This fitting brings two hose connections together on top of a vacuum pump. Heights are from its shoulder.
- Below, it screws into an aluminium port, M14 x 1.5, 14 mm deep, with a taper thread and up to 30 N m.
- A hose nipple screws in on top, with a taper stud M12 x 1, 8 mm long.
- A second screws in at the side, 23.5 mm up, with a taper stud M10 x 1, 6.5 mm long. It must end up pointing in a set direction.
- A rubber valve seat buttons into the lower end: hole 7 mm, shank 9 x 4, with a bead of 10 x 1.5 at its top.
- A sprung mesh screen for an 8.5 mm bore sits 11 mm up, below both inlets.
- It must be vacuum-tight and stand water vapour.
- Annual quantity: 20,000.

Water vapour rules out plain steel, and taper threads that are made up hard want something tougher than aluminium. Free-cutting stainless 303, passivated, does both. All features but one share an axis, so the body is turned from 19 mm hexagon bar; the side port is then drilled and tapped on a mill.

The hexagon stays full from 4.5 to 30.5 mm up. It takes the spanner and gives the side port a flat to start from. A taper thread grips before its shoulder seats, so the body can be turned on until the side port points the right way. Bare metal threads still leak along their spiral, so all three taper threads take anaerobic sealant to make them vacuum-tight, and the body is lined up before it cures.

An 8.5 mm bore comes down from the top to a step 11 mm up, where the screen rests. Both inlets join above it, so all gas is screened. Below, the bore is 7 mm, to match the rubber seat. The lower end has an undercut for the seat's bead, which needs no other fastening.

The model, in CadQuery:

```python
"""Inlet body."""

import math

import cadquery as cq

PITCH = {3: 0.5, 4: 0.7, 5: 0.8, 6: 1, 10: 1, 12: 1, 14: 1.5, 24: 1.5}  # fine from M10 on
BODY_AF, BODY_NECK, BODY_L, BODY_HEX, SIDE_Z = 19, 15, 37.5, (4.5, 30.5), 23.5
SIDE_PORT = 0, BODY_AF / 2, SIDE_Z
BODY_BORE, SEAT_BORE, SCREEN_Z = 8.5, 7, 11
BODY_STUD, STUD, SIDE_STUD, TAPER = (14, 12), (12, 8), (10, 6.5), 1 / 16  # DIN 158 taper threads and their lengths
STAND_OFF, GAUGE = 1, 2  # a taper thread is tight before its shoulder seats, and has its named diameter so many turns inside the port
SEAT_SHANK, SEAT_BEAD = (9, 4), (10, 1.5)  # of the rubber seat: diameter, length


def stud_end(d, length):
    radius, lead = lambda z: (d + TAPER * (z + STAND_OFF + GAUGE * PITCH[d])) / 2, 0.5 * PITCH[d]
    return [(radius(-length) - lead, -length), (radius(lead - length), lead - length), (radius(0), 0)]


def hex_chamfer(af, z, way):
    return [(af / 2 - 0.2, z), (0.6 * af, z + way * 0.06 * af)]


def body_ends():
    r = BODY_NECK / 2
    return ([*stud_end(*BODY_STUD), (r, 0), (r, BODY_HEX[0]), *hex_chamfer(BODY_AF, BODY_HEX[0], 1)],
            [(r - 0.3, BODY_L), (r, BODY_L - 0.3), (r, BODY_HEX[1]), *hex_chamfer(BODY_AF, BODY_HEX[1], -1)])


low, high = body_ends()
bar = cq.Workplane("XY").polygon(6, BODY_AF / math.cos(math.pi / 6)).extrude(50, both=True)
body = (
    cq.Workplane("XZ")
    .polyline([(0, low[0][1]), *low, *high[::-1], (0, high[0][1])])
    .close()
    .revolve(360, (0, 0, 0), (0, 1, 0))
    .intersect(bar)
)

body = body.cut(cq.Workplane("XY").circle(SEAT_BORE / 2).extrude(50, both=True))
for d, depth in ((STUD[0], STUD[1] + 0.5), (STUD[0] - 1, STUD[1] + 2), (BODY_BORE, BODY_L - SCREEN_Z)):
    body = body.cut(cq.Workplane("XY", origin=(0, 0, BODY_L)).circle(d / 2).extrude(-depth))
for d, depth in ((SIDE_STUD[0], BODY_AF / 2), (SIDE_STUD[0] - 1, BODY_AF / 2 + 1.5)):
    body = body.cut(cq.Workplane("XZ", origin=SIDE_PORT).circle(d / 2).extrude(depth))

# the valve seat buttons into the inlet body's lower end
for d, length in (SEAT_SHANK, SEAT_BEAD):
    body = body.cut(
        cq.Workplane("XY", origin=(0, 0, SEAT_SHANK[1] - BODY_STUD[1])).circle(d / 2).extrude(-length)
    )

result = body
```
